This is the sliding piece that steers the oil in a solenoid valve. Distances run both ways from the middle of its bore.

- Bore: 12 mm, honed, ending at 23.2 mm. Each spool may be matched to its bore.
- Openings in the bore: pump 0 to 2.25 mm, work port 5 to 11.5, tank 14.25 to 18.75.
- At rest everything is shut. Moved 2.8 mm, it joins pump to one work port and the other work port to tank, for 60 L/min.
- 350 bar; at most 30 ml/min past a shut edge with 46 mm²/s oil, even lying on one side.
- Sprung washers, 2.9 mm thick with an 8.2 mm bore, rest at 23.5 mm and must centre it.
- Push pins, 5 mm across, wait at 29.5 mm. They push with only about 28 N, so the oil's closing force must be kept low.
- 6,000 shifts an hour; 50,000 pieces a year.

Leakage decides the fit. At 4 µm radial clearance and 1.0 mm overlap, a shut edge passes about 10.5 ml/min centred and 26 lying on one side. That calls for a hard, ground surface, so the spool is turned from 16MnCr5, case-hardened and ground to its bore.

The inner lands run from 4 to 13 mm. They overlap 1.0 mm toward the pump and 1.5 mm toward the tank, and open 1.8 and 1.3 mm. Because the tank edge opens last, most of the pressure drops there. The jet then leaves along a 30° ramp on the end land, whose recoil offsets the closing pull.

The end lands, 4 mm wide, keep at least 0.9 mm in the bore at full stroke. Their shoulders at 23.5 mm meet the washers, and 7.5 mm stubs pass through to the pins. Grooves 0.3 mm deep balance the pressure round the inner lands once the spool has shifted.

The model, in CadQuery:

```python
"""Spool."""

from math import cos, radians, sin, tan
import cadquery as cq

CHAMFER = 0.5
BORE_D = 12
STEP_X = 23.5
GALLERY_PITCH = 8.25
GALLERY_W = 4.5
METERING_W = GALLERY_W + 2
PUMP_OVERLAP, TANK_OVERLAP = 1, 1.5  # the tank edge opens last, so that the pressure drops where the ramp offsets the jet's pull
SPOOL_PLAY = 0.008  # each spool is ground to match its honed bore
SPOOL_D, SPOOL_L, NECK_D, NECK_R = BORE_D - SPOOL_PLAY, 59, 7.5, 1.5
LAND_IN, LAND_OUT = GALLERY_PITCH - METERING_W / 2 - PUMP_OVERLAP, GALLERY_PITCH + METERING_W / 2 + TANK_OVERLAP
END_LAND_W, END_LAND_CHAMFER = 4, 0.3  # the end lands bear in the bore over the whole stroke, and carry the washers
RAMP_ANGLE = 30  # the jet to T leaves along this slope, and its recoil offsets the closing pull of both open edges
RAMP_L = (SPOOL_D - NECK_D) / 2 / tan(radians(RAMP_ANGLE))
GROOVE_W, GROOVE_DEPTH = 0.5, 0.3  # pressure-balancing grooves and shoulder reliefs
GROOVES = [(GALLERY_PITCH - 2, SPOOL_D), (GALLERY_PITCH + 2, SPOOL_D), (STEP_X - END_LAND_W / 2, SPOOL_D), (STEP_X + GROOVE_W / 2, NECK_D)]

ramp_foot = STEP_X - END_LAND_W - RAMP_L
ramp = radians(RAMP_ANGLE)
ramp_tangent = NECK_R * tan(ramp / 2)  # from the ramp's foot to each end of its fillet

half = (
    cq.Workplane("XY")
    .moveTo(0, 0)
    .lineTo(0, NECK_D / 2)
    .lineTo(LAND_IN - NECK_R, NECK_D / 2)
    .tangentArcPoint((LAND_IN, NECK_D / 2 + NECK_R), relative=False)
    .lineTo(LAND_IN, SPOOL_D / 2)
    .lineTo(LAND_OUT, SPOOL_D / 2)
    .lineTo(LAND_OUT, NECK_D / 2 + NECK_R)
    .tangentArcPoint((LAND_OUT + NECK_R, NECK_D / 2), relative=False)
    .lineTo(ramp_foot - ramp_tangent, NECK_D / 2)
    .tangentArcPoint((ramp_foot + ramp_tangent * cos(ramp), NECK_D / 2 + ramp_tangent * sin(ramp)), relative=False)
    .lineTo(STEP_X - END_LAND_W, SPOOL_D / 2)
    .lineTo(STEP_X - END_LAND_CHAMFER, SPOOL_D / 2)
    .lineTo(STEP_X, SPOOL_D / 2 - END_LAND_CHAMFER)
    .lineTo(STEP_X, NECK_D / 2)
    .lineTo(SPOOL_L / 2 - CHAMFER, NECK_D / 2)
    .lineTo(SPOOL_L / 2, NECK_D / 2 - CHAMFER)
    .lineTo(SPOOL_L / 2, 0)
    .close()
    .revolve(360, (0, 0, 0), (1, 0, 0))
)
grooves = (
    cq.Workplane("XY")
    .pushPoints([(x, d / 2 - GROOVE_DEPTH + 0.5) for x, d in GROOVES])
    .rect(GROOVE_W, 1)
    .revolve(360, (0, 0, 0), (1, 0, 0))
)
spool = half.cut(grooves).mirror("YZ", union=True)

result = spool
```
